A technician draws a fan unit out of a running switch by this handle, with the fingers of one hand.

Datum: middle between the two fixing points, on the unit's outer face.
- Two M2.5 x 6 screws come from inside through 0.8 mm sheet, at 16.5 mm to either side.
- Clear space for fingers: at least 25 mm wide and 14 mm deep.
- Nothing may stand out more than 25 mm, because cables hang behind.
- Pull: up to 100 N, straight out.
- Exhaust air blows past it and must not be blocked.
- Warm, dry air at up to 60 °C; frequent handling.
- 15,000 a year.

A bow of round rod blocks the least air and has no edges to hurt fingers. It is mild steel S235, 4 mm thick, bent in two places and painted.

The legs stand at the screws, 33 mm apart, and the grip's centreline is 18 mm out. That leaves 29 x 16 mm inside for fingers, and the handle ends 20 mm from the face.

At 100 N in the middle, taken as a beam on two supports, the grip sees 100 x 33 / 4 = 825 N·mm. Over a section modulus of 6.28 mm³ that is 131 MPa, against a yield of 235 MPa.

The bends have a centreline radius of 6 mm, one and a half times the rod, so it doesn't crack or flatten. They leave 12 mm of straight leg. Each end is drilled 6.5 mm deep and tapped M2.5; the screw reaches 5.2 mm in and doesn't bottom.

The part in CadQuery (millimetres):

```python
"""Fan handle."""

import cadquery as cq

HANDLE_X = 16.5
HANDLE_D = 4
HANDLE_OUT = 18
HANDLE_R = 6

path = (
    cq.Workplane("XY")
    .moveTo(-HANDLE_X, 0)
    .lineTo(-HANDLE_X, HANDLE_OUT - HANDLE_R)
    .tangentArcPoint((-HANDLE_X + HANDLE_R, HANDLE_OUT), relative=False)
    .lineTo(HANDLE_X - HANDLE_R, HANDLE_OUT)
    .tangentArcPoint((HANDLE_X, HANDLE_OUT - HANDLE_R), relative=False)
    .lineTo(HANDLE_X, 0)
)

holes = (
    cq.Workplane("XZ")
    .pushPoints([(-HANDLE_X, 0), (HANDLE_X, 0)])
    .circle(2.5 / 2)
    .extrude(-6.5)
)

handle = (
    cq.Workplane("XZ")
    .center(-HANDLE_X, 0)
    .circle(HANDLE_D / 2)
    .sweep(path)
    .cut(holes)
)

result = handle
```
